The arms of a six-rotor drone are clamped between two flat plates, 48 mm apart. This is the upper one. Origin at the hub's centre, y aft, mm.
- Arms every 60° from +x. Each clamp: four M4 bolts, 102 and 152 out, 24.5 to either side; one M4 screw on the axis at 102.
- Pillars: M3, radius 100, midway between arms.
- Canopy posts, M3 from below: (±43, -154), (±120, -58), (±36, 158).
- Controller bridge, M3 from above: (0, ±63).
- Satellite receiver, 44 across, taped on top: (0, -152).
- A 140 x 104 circuit board underneath, centred, must lift out.
- Lead bundles held underneath: (0, 86), 36 wide; (14, -76), 10 wide.
- Room: 5.3 mm inside the outline (47, 180), (59, 164), (112, 133), (140, 103), (147, 57), (183, 31), mirrored both ways, but with the nose at (47, -190); all corners rounded at 13.
- Load: 156 N upward on each arm, 900 out.
- 100 a year.

Thrust bends each arm upward, so this plate is pushed inward. The moment at the clamp's middle is 156 x 0.773 = 121 N m. Over 50 mm between the plates' mid-planes that makes 2.4 kN. Shared by four M4 bolts in a 2 mm plate, it gives 75 MPa of bearing pressure, which 6061-T6 takes easily.

The plate is flat and full of holes, so it is laser cut and anodised, with no tooling. A 146 x 110 mm opening lets the board out with 3 mm to spare on each side. That leaves no metal under the middle of the bridge, so its screws go into self-clinching nuts just beyond the opening's edges. Pairs of slots take a cable tie round each lead bundle. Windows of 28 x 34 mm between the rows of clamp bolts, and larger ones at the rear and between arms, save mass. The outline stays 1.7 mm inside the room given.

CAD program (CadQuery, mm):

```python
"""Hub roof. z = 0 is its underside, 24 above the middle between the two plates; z points up."""

import math
import cadquery as cq

SIDES = (1, -1)
CLEAR = {2.5: 2.9, 3: 3.4, 4: 4.5, 5: 5.5, 6: 6.6}  # clearance holes
CLINCH = {3: (4.2, 6.3, 1.5), 4: (5.4, 7.9, 2), 6: (8.7, 11, 4)}  # self-clinching nuts: shank, body, height
ARMS = 6
CLAMP_FLANGES = (102, 152)
CLAMP_BOLT_Y = 24.5
HUB_PLATE_T = 2
HUB_CORNER = 10
FACE_R, SIDE_FACE_R, FACE_HALF, NOSE_Y, TAIL_Y, NOSE_HALF = 171, 183, 31, -190, 180, 47
WAIST = [(140, 103), (147, 57)]  # corners between two arms
CANOPY_SCREWS = [(s * x, y) for x, y in ((43, -154), (120, -58), (36, 158)) for s in SIDES]
PILLAR_R = 100
LEAD_PORT = (0, 135)
TIE_W = 4.8
TIE_T = 1.3
TIES = {"Lead tie": ((0, 86), 36, 9.5), "Signal tie": ((14, -76), 10, 4.4)}  # hold the leads under the hub roof: place, width, depth
BOARD_SIZE = (140, 104)
BRIDGE_SCREW_Y = 63
PLATE_WINDOW_R, PLATE_WINDOW = 129, (32, 44)  # between the side and rear arms in the roof
ACCESS = (BOARD_SIZE[0] + 6, BOARD_SIZE[1] + 6)  # the power board lifts out through the roof


def polar(r, angle):
    return r * math.cos(math.radians(angle)), r * math.sin(math.radians(angle))


def ring(r, count, start=0):
    return [polar(r, start + 360 * k / count) for k in range(count)]


def turned(x, y, angle):
    return polar(math.hypot(x, y), math.degrees(math.atan2(y, x)) + angle)


def outline(points, radius):
    """A closed polygon with its corners rounded."""
    face = cq.Face.makeFromWires(cq.Wire.makePolygon([cq.Vector(x, y, 0) for x, y in points], close=True))
    return face.fillet2D(radius, face.Vertices()).outerWire()


ARM_ANGLES = [360 // ARMS * k for k in range(ARMS)]
CLAMP_BOLTS = [turned(x, s * CLAMP_BOLT_Y, angle) for angle in ARM_ANGLES for x in CLAMP_FLANGES for s in SIDES]
ROOT_SCREWS = ring(CLAMP_FLANGES[0], ARMS)
PILLARS = ring(PILLAR_R, ARMS, 30)
BRIDGE_SCREWS = [(0, s * BRIDGE_SCREW_Y) for s in SIDES]


def hub_plan(inset):
    """The hub seen from above, inset from the canopy's skirt."""
    rear = [(SIDE_FACE_R, FACE_HALF), *WAIST[::-1], turned(FACE_R, -FACE_HALF, 60), turned(FACE_R, FACE_HALF, 60)]
    half = [(NOSE_HALF, NOSE_Y), *[(x, -y) for x, y in rear[::-1]], *rear, (NOSE_HALF, TAIL_Y)]
    plan = outline(half + [(-x, y) for x, y in half[::-1]], HUB_CORNER + 3)
    return cq.Workplane("XY").add(plan).toPending().offset2D(-inset)


def window(width, height, radius):
    """A cutter for a window with rounded corners."""
    block = cq.Workplane("XY").box(width, height, HUB_PLATE_T, centered=(True, True, False))
    return block.edges("|Z").fillet(radius).val()


arm_window = window(28, 34, 6)
plate_window = window(*PLATE_WINDOW, 10)
tie_slots = [(x + s * (width + TIE_T) / 2, y) for (x, y), width, _ in TIES.values() for s in SIDES]

plate = (
    hub_plan(7)
    .extrude(HUB_PLATE_T)
    .pushPoints(CLAMP_BOLTS + ROOT_SCREWS)
    .circle(CLEAR[4] / 2)
    .cutBlind(HUB_PLATE_T)
    .pushPoints(BRIDGE_SCREWS)
    .circle(CLINCH[3][0] / 2)
    .cutBlind(HUB_PLATE_T)
    .pushPoints(PILLARS + CANOPY_SCREWS)
    .circle(CLEAR[3] / 2)
    .cutBlind(HUB_PLATE_T)
    .cut(cq.Workplane(obj=window(*ACCESS, 6)))
    .pushPoints(tie_slots)
    .slot2D(TIE_W + TIE_T + 1.2, TIE_T + 1.2, 90)
    .cutBlind(HUB_PLATE_T)
    .polarArray(sum(CLAMP_FLANGES) / 2, 0, 360, ARMS)
    .eachpoint(lambda loc: arm_window.moved(loc), combine="cut")
    .cut(cq.Workplane(obj=window(40, 46, 10)).translate((*LEAD_PORT, 0)))
    .polarArray(PLATE_WINDOW_R, 30, 120, 2)
    .eachpoint(lambda loc: plate_window.moved(loc), combine="cut")
)

result = plate
```
